Two uprights carry the mask over the wafer in a contact aligner, one on each side; 60 a year. Overlay is 2 µm, and hard contact lifts the mask with 47 N, half on each.

Datum: table top z = 0, wafer's axis x = y = 0, front is -y.

- Table: holes for M6 screws from below at x = ±74, y = 35 and 65.
- Mask beams: inner faces at x = ±86, M5 holes at y = -30, 15 and 60, z = 106. A 3 mm lip along each must rest at z = 127. The front guide block pushes at y = -43.
- Right side only: a feed housing's M16 x 1 end, 22 mm long, enters from outside at y = 0, z = 13.5. A spring bears at x = 62, y = 20, z = 13.5. A key must reach set screws at z = 24, y = ±12.5 and ±37.5.
- Keep free: the height dial's room, ahead of y = -15 up to z = 65; the rotation screw's, ahead of y = 0 from z = 80 to 92.

The rotation screw and the dial need the space in front, while the beam needs support there. That makes a C: a foot from y = -15 to 75, a column behind y = 12, and an arm reaching forward to y = -70 above z = 97.

The arm is 30 mm high and 24 thick. If the front block took the whole 23.5 N, 55 mm ahead of the column, the arm would bend by 23.5 x 55³ / (3 x 69 000 x 54 000) = 0.35 µm. So 6061 is stiff enough for the arm, and the outline is simply milled from plate.

The top face, 127 mm above the foot's underside, carries the beam's lip. The mask's height therefore comes from two milled faces and not from the play of the M5 screws.

The M16 x 1 hole takes the feed housing. Three 3 mm holes let a key reach the set screws; the fourth screw lies ahead of the foot. Nothing is handed, so one part serves both sides, and the left one's feed hole stays empty.

The model, in FreeCAD:

```python
"""Upright. A C that leaves room for the theta screw and the Z dial.

x = 0 is the middle of its thickness, which stands at x = 74 or -74 from the wafer's axis; y and z count from the datum.
"""

import FreeCAD as App
import Part
from FreeCAD import Vector


def grid(us, vs):
    return [(u, v) for u in us for v in vs]


def row(count, pitch, middle=0):
    return [middle + pitch * (k - (count - 1) / 2) for k in range(count)]


PITCH = {2: 0.4, 3: 0.5, 4: 0.7, 5: 0.8, 6: 1, 8: 1.25, 10: 1.5, 12: 1.75}
FOOT_H, BASE_T = 35, 45  # the machine's levelling feet and its base, under the table
DECK = FOOT_H + BASE_T
ROLLER_H = 8
ROLLER_PITCH = 25
SHORT_ROLLER = 100
SLIDE_T = 13
SLIDE_GAP = 1
SCAN_BASE_T = 8
SADDLE_Z = DECK + SCAN_BASE_T + SLIDE_GAP
TABLE_Z = SADDLE_Z + SLIDE_T + SLIDE_GAP
TABLE_TOP = TABLE_Z + SLIDE_T
PAD_H = 6
CROSS_Z = TABLE_TOP + PAD_H + SLIDE_GAP
X_FEED_Z = CROSS_Z + SLIDE_T / 2
UPRIGHT_T = 24
UPRIGHT_SCREWS = (35, 65)
BEAM_Y = (-70, 190)
BEAM_Z = 215
BEAM_SCREWS = grid((-30, 15, 60), (7,))
BEAM_LIP_Z = 28


def shifted(spots, du=0, dv=0):
    return [(u + du, v + dv) for u, v in spots]


def drill(places, d, depth, direction):
    return [Part.makeCylinder(d / 2, depth, place, direction) for place in places]


def tap(places, d, depth, direction):
    """Blind tapped holes: the core is drilled three pitches past the thread."""
    pitch = PITCH[d]
    return drill(places, d, depth, direction) + drill(places, d - pitch, depth + 3 * pitch, direction)


def across(spots):
    """Places on the -X face; a spot gives y and z."""
    return [Vector(-UPRIGHT_T / 2, y, z) for y, z in spots]


arm, preload = BEAM_Z - TABLE_TOP, CROSS_Z + SLIDE_T + ROLLER_H / 2 - TABLE_TOP
corners = [(-15, 0), (75, 0), (75, arm + BEAM_LIP_Z), (BEAM_Y[0], arm + BEAM_LIP_Z), (BEAM_Y[0], arm - 2), (12, arm - 2), (12, 72), (-15, 58)]
outline = Part.makePolygon(across(corners + corners[:1]))
part = Part.Face(outline).extrude(Vector(UPRIGHT_T, 0, 0))

# inner corners of the C
inner = [Vector(0, 12, arm - 2), Vector(0, 12, 72)]
part = part.makeFillet(6, [e for e in part.Edges if any(e.CenterOfMass.distanceToPoint(p) < 0.01 for p in inner)])

x_dir, z_dir = Vector(1, 0, 0), Vector(0, 0, 1)
holes = drill(across([(0, X_FEED_Z - TABLE_TOP)]), 16, UPRIGHT_T, x_dir)
holes += drill(across(shifted(BEAM_SCREWS, 0, arm)), 5, UPRIGHT_T, x_dir)
holes += drill(across(grid(row(SHORT_ROLLER // ROLLER_PITCH, ROLLER_PITCH), (preload,))), 3, UPRIGHT_T, x_dir)  # a key reaches the Y guide's preload screws
holes += tap([Vector(0, y, 0) for y in UPRIGHT_SCREWS], 6, 12, z_dir)

result = part.cut(holes).removeSplitter()
Part.show(result)
```
